If a robot's base axis runs away, this part turns with the arm and must catch a post on the fixed base. It is fixed to an upright iron face 320 mm in front of the axis, 152 wide and reaching from 296 to 335 mm above the floor. The post's neck is Ø46 and lies between 268 and 303 mm high, under a wider head. Its centre is at a radius of 438 in mid-swing and at 411 once it is pushed against its wall. A full-speed crash brings 10.8 kJ, of which the motor's brake takes about 2.1. The part may be ruined by that and replaced, but its fixing must hold. 600 a year are needed.

Since it may be lost in a crash, I let the part itself be the buffer: a ductile strip that yields, in 10 mm S355, laser-cut and bent once to an L.

The upright leg is 152 wide and takes four M16. The tongue lies at 272 to 282 mm, inside the height of the post's neck, and ends at a radius of 450, past the post's centre. It narrows from the full width in large curves, so that it gives way near the post and not at the bend. Where it meets the post at the wall it is about 54 wide and shears at 540 mm² x 305 MPa = 165 kN. With a lever of 81 mm that puts some 59 kN on the outermost screw, about half its preload, and up to 65 kN across it in shear.

The holes begin only 4 mm above the bend, so they are drilled after bending. I estimate 8.9 kJ absorbed at best. A crash test has to prove it.

CAD program (CadQuery, mm):

```python
"""Stop dog."""

import cadquery as cq

M16_CLEAR = 17.5

DOG_FACE, DOG_THICK, DOG_BEND, DOG_LOW, DOG_TOP, DOG_HALF, DOG_TIP = 320, 10, 20, 272, 333, 76, 450
DOG_PATH = [(DOG_FACE, DOG_TOP), (DOG_FACE, DOG_LOW), (DOG_TIP, DOG_LOW)]
DOG_INSIDE = [(DOG_TIP, DOG_LOW + DOG_THICK), (DOG_FACE + DOG_THICK, DOG_LOW + DOG_THICK), (DOG_FACE + DOG_THICK, DOG_TOP)]
DOG_TONGUE = [(354, DOG_HALF, 4), (384, 33, 36), (424, 18, 40), (DOG_TIP, 23, 4)]  # x, y, corner radius
DOG_SCREWS = [(y, 315) for y in (-57, -19, 19, 57)]

# Bent strip
dog = (
    cq.Workplane("XZ")
    .polyline(DOG_PATH + DOG_INSIDE)
    .close()
    .extrude(DOG_HALF, both=True)
    .edges("|Y")
    .edges(cq.selectors.NearestToPointSelector((DOG_FACE, 0, DOG_LOW)))
    .fillet(DOG_BEND + DOG_THICK)
    .edges("|Y")
    .edges(cq.selectors.NearestToPointSelector((DOG_FACE + DOG_THICK, 0, DOG_LOW + DOG_THICK)))
    .fillet(DOG_BEND)
)

# Outline of the tongue, seen from above
half = [(DOG_FACE, DOG_HALF)] + [(x, y) for x, y, _ in DOG_TONGUE]
tongue = (
    cq.Workplane("XY", origin=(0, 0, DOG_LOW))
    .polyline(half + [(x, -y) for x, y in reversed(half)])
    .close()
    .extrude(DOG_TOP - DOG_LOW)
)
for corner, _, radius in DOG_TONGUE:
    tongue = tongue.edges("|Z").filter(lambda e: abs(e.Center().x - corner) < 0.01).fillet(radius)
dog = dog.intersect(tongue)

# Screw holes through the upright
holes = (
    cq.Workplane("YZ", origin=(DOG_FACE - 1, 0, 0))
    .pushPoints(DOG_SCREWS)
    .circle(M16_CLEAR / 2)
    .extrude(DOG_THICK + 2)
)

result = dog.cut(holes)
```
